Two upright steel posts, 34.925 mm in diameter and 926 mm long, carry a camera and light head over a work deck. Each stands in a foot, one on that deck and the other on an aluminium pedestal level with it, at 300 feet a year. Deck and pedestal each have four M6 threads on a 57 mm square about the post's axis, and the screws go in from above. The post comes down to the deck's surface and must neither rock nor turn. The head hangs forward of the posts, and someone may push it: together that puts about 60 N m on each foot. A post must be removable with a hand tool.

Rocking is the main risk, because play at the foot grows along a 926 mm post. The 35 mm bore leaves 0.075 mm. Over a socket 81 mm high that would let the top move 0.9 mm; at half the height it would be 1.7 mm. An M8 set screw, 61 mm up, then presses the post against the bore, takes out that play and stops it turning. One hex key frees it.

The socket is turned from 6061-T6, then milled and tapped. The hub is 63 mm across. Its 14 mm wall gives a 12 mm set screw its full thread and still leaves nearly 4 mm beside the M6 heads.

The foot is 76 mm square and 10 mm thick. The 60 N m is shared by two screws at 57 mm, so each takes 60 / (2 x 0.057) = 530 N, a small load for M6.

The model, in OpenSCAD:

```openscad
// Mast socket.

$fn = 96;

CLEAR_6 = 6.6;
HUB_BORE = 35;
HUB_D = 63;
HUB_FLANGE = 76;
HUB_T = 10;
HUB_HOLES = 57;
SOCKET_H = 81;
eps = 0.01;


module panel(w, h, r) {
    offset(r = r)
        square([w - 2 * r, h - 2 * r], center = true);
}

module hub_holes() {
    for (x = [-1, 1], y = [-1, 1])
        translate([x * HUB_HOLES / 2, y * HUB_HOLES / 2, -eps])
            cylinder(d = CLEAR_6, h = HUB_T + 2 * eps);
}

module set_screw_hole(d) {
    translate([0, 0, SOCKET_H - 20])
        rotate([-90, 0, 0])
            cylinder(d = d, h = HUB_D / 2 + eps);
}

module hub_body(height) {
    difference() {
        union() {
            linear_extrude(HUB_T)
                panel(HUB_FLANGE, HUB_FLANGE, 8);
            cylinder(d = HUB_D, h = height);
        }
        translate([0, 0, -eps])
            cylinder(d = HUB_BORE, h = height + 2 * eps);
        hub_holes();
    }
}

module mast_socket() {
    difference() {
        hub_body(SOCKET_H);
        set_screw_hole(8);
    }
}

mast_socket();
```
